- Links the last two axes of a palletizing robot. It swings 125° each way and carries 60 kg.
- Datum: the bending axis, and the bending reducer's output face: 82 mm across, ten M8 threads on 54 mm, and a hole for a 5 mm dowel 35 mm from the axis, on the side away from the last drive. Peak torque 460 N m.
- The reducer sits in a fixed ring, 133 mm across, from 5 to 28 mm behind that face.
- The last axis runs square to the bending axis, 36 mm behind the face. Its drive bolts on 168 mm out: 95 mm flange, 60 mm spigot, six M5 screws on 83 mm. Its tail, 42 mm across, reaches 17 mm inward.
- A still tube, 12 mm across, brings cables up the bending axis. They coil in a cup, 69 mm across and 25 mm high, and go on to the last drive. Two M4 screws, 32 mm apart, hold the cup to the housing, and a third M4 screw earths the housing.
- A cap with three M3 screws on 79 mm closes the coil's space 48 mm above the face.
- Grease must not follow the tube. 120 a year.

The last axis lies behind the reducer's face, so the housing has to reach over the fixed ring and curve back down to it. With cables inside, that means a hollow, curved body: a sand casting round one core. A356 keeps the weight off the wrist.

At the reducer the housing is a round hub, 124 mm across, which narrows to 88 mm at the cap. A 70 mm well holds the coil. Its 12 mm floor takes the ten screws, each loaded with 460 / (10 × 0.027) = 1.7 kN at peak torque.

From the well the hollow runs on to a 54 mm throat, which clears the drive's tail by 6 mm all round and lets the cables through. The walls along this run are about 6 mm. Behind the well the hub is solid, 9 mm thick at the cap and 27 mm at the floor, so the foundry must feed or chill it there.

A 3 mm recess centres the reducer, and a 60 mm socket the last drive. Below the floor, a lip-seal seat round the tube keeps grease out of the coil. These seats, the well and the cap's face are milled, from three sides.

CAD program (CadQuery, mm):

```python
"""Wrist housing. The bending axis is y, with the reducer's output face at y = 116; the last axis runs out along x, at y = 80."""

import math
import cadquery as cq

PITCH = {3: 0.5, 5: 0.8}
CLEARANCE = {8: 9}
DRAFT = 1.5
LEAD_IN = 0.5

WRIST_OFFSET = 80
REDUCER_OUTPUT = (82, 22)
REDUCER_BOLTS = (8, 54, 10, 18)  # size, circle, count, start
REDUCER_DOWEL = (5, 12, 35)  # diameter, length, distance from the axis
RECESS = 3
FOREARM_END = 88
J5_SHIM = 6
J5_SEAT = FOREARM_END + J5_SHIM
J5_OUTPUT = J5_SEAT + REDUCER_OUTPUT[1]
WRIST_TUBE = 12
WRIST_SEAL = (19, 5)
WRIST_SIDE, WRIST_TOP, WRIST_END, WRIST_WALL = J5_OUTPUT - RECESS, 164, 168, 5
WRIST_HUB, WRIST_CROWN, WRIST_COLLAR = 124, 88, (95, 150)
# x, y0, y1, half height, fullness
WRIST_ROWS = [(-10, 122, 152, 36, 2.4), (20, 118, 162, 52, 2.6), (52, 117, 175, 55, 2.8), (85, 108, 173, 51, 2.6), (120, 80, 158, 47, 2.3), (145, 48, 135, 44, 2), (162, 40, 120, 40, 2)]
WRIST_FLOOR, WRIST_WELL, WRIST_THROAT = J5_OUTPUT + 12, 70, (54, 149)
WRIST_CAP_BOLTS = (3, 79, 3, 60)
DRUM_BOLTS = (5, 83, 6, 30)
SHIELD_SPIGOT = (60, 3)
WRIST_EARTH_AT = (13, -10)
LEAD_CUP_SCREWS = [(-5, -16), (-5, 16)]


def facing_up(y):
    """A plane across the bending axis that looks along +y."""
    return cq.Plane((0, y, 0), (1, 0, 0), (0, 1, 0))


def facing_down(y):
    return cq.Plane((0, y, 0), (1, 0, 0), (0, -1, 0))


def facing_out(x):
    """A plane across the last axis."""
    return cq.Plane((x, WRIST_OFFSET, 0), (0, 1, 0), (1, 0, 0))


WRIST_END_FACE, WRIST_FLOOR_FACE, WRIST_TOP_FACE = facing_out(WRIST_END), facing_up(WRIST_FLOOR), facing_up(WRIST_TOP)


def section(x, y0, y1, high, n, slope):
    """An outline across X, y0 to y1 wide on the parting plane. n: 2 an ellipse, 3 full, 6 nearly square. Both halves lean in by slope, the draft."""
    y, half, edges = (y0 + y1) / 2, (y1 - y0) / 2, []
    lean = min(slope * high, 0.6 * half)
    for z in (high, -high):
        fine = []
        for k in range(401):
            t = k * math.pi / 400
            r = abs(math.sin(t)) ** (2 / n) if 0 < k < 400 else 0
            fine.append(cq.Vector(x, y + (half - lean * r) * math.copysign(abs(math.cos(t)) ** (2 / n), math.cos(t)), z * r))
        run = [0]
        for a, b in zip(fine, fine[1:]):
            run.append(run[-1] + (b - a).Length)
        points = [fine[0]]
        for k in range(1, 12):
            s = run[-1] * k / 12
            i = sum(r <= s for r in run) - 1
            points.append(fine[i] + (fine[i + 1] - fine[i]) * ((s - run[i]) / (run[i + 1] - run[i])))
        points.append(fine[-1])
        ways = [cq.Vector(0, -lean, way * z).normalized() * (run[-1] / 12) for way in (1, -1)]
        edges.append(cq.Edge.makeSpline(points, tangents=ways, parameters=[float(k) for k in range(13)], scale=False))
    return cq.Wire.assembleEdges(edges)


def even(rows, count):
    """Rows at even steps, on curves that pass through the given ones and never overshoot them."""
    steps = [max(math.hypot(b[0] - a[0], b[1] - a[1]), math.hypot(b[0] - a[0], b[2] - a[2]), abs(a[3] - b[3])) for a, b in zip(rows, rows[1:])]
    rates = [[(v - u) / h for u, v in zip(a, b)] for a, b, h in zip(rows, rows[1:], steps)]
    slopes = [rates[0], *([2 * p * q / (p + q) if p * q > 0 else 0 for p, q in zip(a, b)] for a, b in zip(rates, rates[1:])), rates[-1]]
    out = []
    for i in range(count):
        s, k = i * sum(steps) / (count - 1), 0
        while k < len(steps) - 1 and s > steps[k]:
            s, k = s - steps[k], k + 1
        t, h = s / steps[k], steps[k]
        out.append([(1 + 2 * t) * (1 - t) ** 2 * a + t * (1 - t) ** 2 * h * p + t * t * (3 - 2 * t) * b + t * t * (t - 1) * h * q
                    for a, b, p, q in zip(rows[k], rows[k + 1], slopes[k], slopes[k + 1])])
    return out


def flow(rows, count, wall=0):
    """A smooth solid through rows (x, y0, y1, half height, fullness). With wall: the room inside it."""
    rows, wires = even(rows, count), []
    for k, (x, y0, y1, high, n) in enumerate(rows):
        before, after = rows[max(k - 1, 0)], rows[min(k + 1, count - 1)]
        ahead = after[0] - before[0]
        slant = [min(math.hypot(ahead, after[i] - before[i]) / max(abs(ahead), 1e-6), 1.6) for i in (1, 2)]
        wires.append(section(x, y0 + wall * slant[0], y1 - wall * slant[1], high - wall, n, math.tan(math.radians(DRAFT)) * max(slant)))
    return cq.Workplane(obj=cq.Solid.makeLoft(wires))


def disc(plane, d, length):
    return cq.Workplane(plane).circle(d / 2).extrude(length)


def round_body(profile, plane):
    """A half section (r, z), turned about the normal of the plane."""
    body = cq.Workplane("XZ").polyline(profile).close().revolve(360, (0, 0, 0), (0, 1, 0))
    return cq.Workplane(obj=body.val().moved(cq.Location(plane)))


def seat(plane, d, depth):
    """A round seat with a lead-in."""
    return round_body([(0, 0), (d / 2 + LEAD_IN, 0), (d / 2, -LEAD_IN), (d / 2, -depth), (0, -depth)], plane)


def ring(circle, count, start):
    turns = [math.radians(start + 360 * k / count) for k in range(count)]
    return [(circle / 2 * math.cos(a), circle / 2 * math.sin(a)) for a in turns]


def drilled(plane, spots, d, depth):
    return cq.Workplane(plane).pushPoints(spots).circle(d / 2).extrude(-depth)


def tapped(plane, spots, size, depth):
    """Blind tapped holes, drilled two and a half pitches deeper than their thread."""
    core = drilled(plane, spots, size - PITCH[size], depth + 2.5 * PITCH[size])
    return drilled(plane, spots, size, depth).union(core)


# the skin: hub, arm and collar
hub = (
    cq.Workplane("XY")
    .moveTo(0, WRIST_SIDE)
    .lineTo(WRIST_HUB / 2, WRIST_SIDE)
    .lineTo(WRIST_HUB / 2, WRIST_SIDE + 12)
    .tangentArcPoint((WRIST_CROWN / 2, WRIST_TOP), relative=False)
    .lineTo(0, WRIST_TOP)
    .close()
    .revolve(360, (0, 0, 0), (0, 1, 0))
)
collar = disc(WRIST_END_FACE, WRIST_COLLAR[0], -(WRIST_END - WRIST_COLLAR[1] + 6)).edges("<X").fillet(10)
skin = hub.union(flow(WRIST_ROWS, 14)).union(collar)

# the room inside it
throat = round_body(
    [
        (0, WRIST_ROWS[5][0] - 3),
        (WRIST_THROAT[0] / 2 - 7, WRIST_ROWS[5][0] - 3),
        (WRIST_THROAT[0] / 2, WRIST_THROAT[1]),
        (WRIST_THROAT[0] / 2, WRIST_END + 40),
        (0, WRIST_END + 40),
    ],
    facing_out(0),
)
room = (
    flow(WRIST_ROWS[1:6], 12, WRIST_WALL + 1)
    .cut(disc(facing_up(WRIST_FLOOR + 4), WRIST_HUB + 6, -40))
    .cut(disc(facing_up(WRIST_TOP - 10), WRIST_CROWN + 14, 40))
    .union(disc(WRIST_FLOOR_FACE, WRIST_WELL, 80))
    .union(throat)
)

wrist = skin.cut(room).cut(disc(WRIST_TOP_FACE, WRIST_CROWN + 2, 20))

# seats
wrist = (
    wrist.cut(seat(facing_down(WRIST_SIDE), REDUCER_OUTPUT[0], RECESS))
    .cut(seat(facing_down(J5_OUTPUT), *WRIST_SEAL))
    .cut(seat(WRIST_TOP_FACE, WRIST_WELL, WRIST_TOP - WRIST_FLOOR))
    .cut(seat(WRIST_END_FACE, SHIELD_SPIGOT[0], SHIELD_SPIGOT[1] + 1))
)

# holes through the floor, and tapped holes for the cap and the drum
floor = WRIST_FLOOR - J5_OUTPUT
wrist = (
    wrist.cut(drilled(WRIST_FLOOR_FACE, ring(*REDUCER_BOLTS[1:]), CLEARANCE[REDUCER_BOLTS[0]], floor))
    .cut(drilled(WRIST_FLOOR_FACE, [(0, 0)], WRIST_TUBE + 1, floor))
    .cut(tapped(WRIST_TOP_FACE, ring(*WRIST_CAP_BOLTS[1:]), WRIST_CAP_BOLTS[0], 7))
    .cut(tapped(WRIST_END_FACE, ring(*DRUM_BOLTS[1:]), DRUM_BOLTS[0], 13.5))
    .cut(drilled(WRIST_FLOOR_FACE, [*LEAD_CUP_SCREWS, WRIST_EARTH_AT], 4, floor))
)

# a reamed hole for half of the reducer's dowel
dowel_d, dowel_length, dowel_out = REDUCER_DOWEL
wrist = wrist.cut(drilled(facing_down(J5_OUTPUT), [(-dowel_out, 0)], dowel_d, dowel_length / 2 + 1.5))

# One of a pair on the two links of a joint: at the joint's zero, the two pins of the mastering gauge enter both
zero_face = cq.Plane((0, WRIST_SIDE + 7, WRIST_HUB / 2 + 1), (1, 0, 0), (0, 0, 1))
wrist = wrist.cut(round_body([(0, 0), (2, 0), (2, -7), (0, -8.15)], zero_face))

result = wrist
```
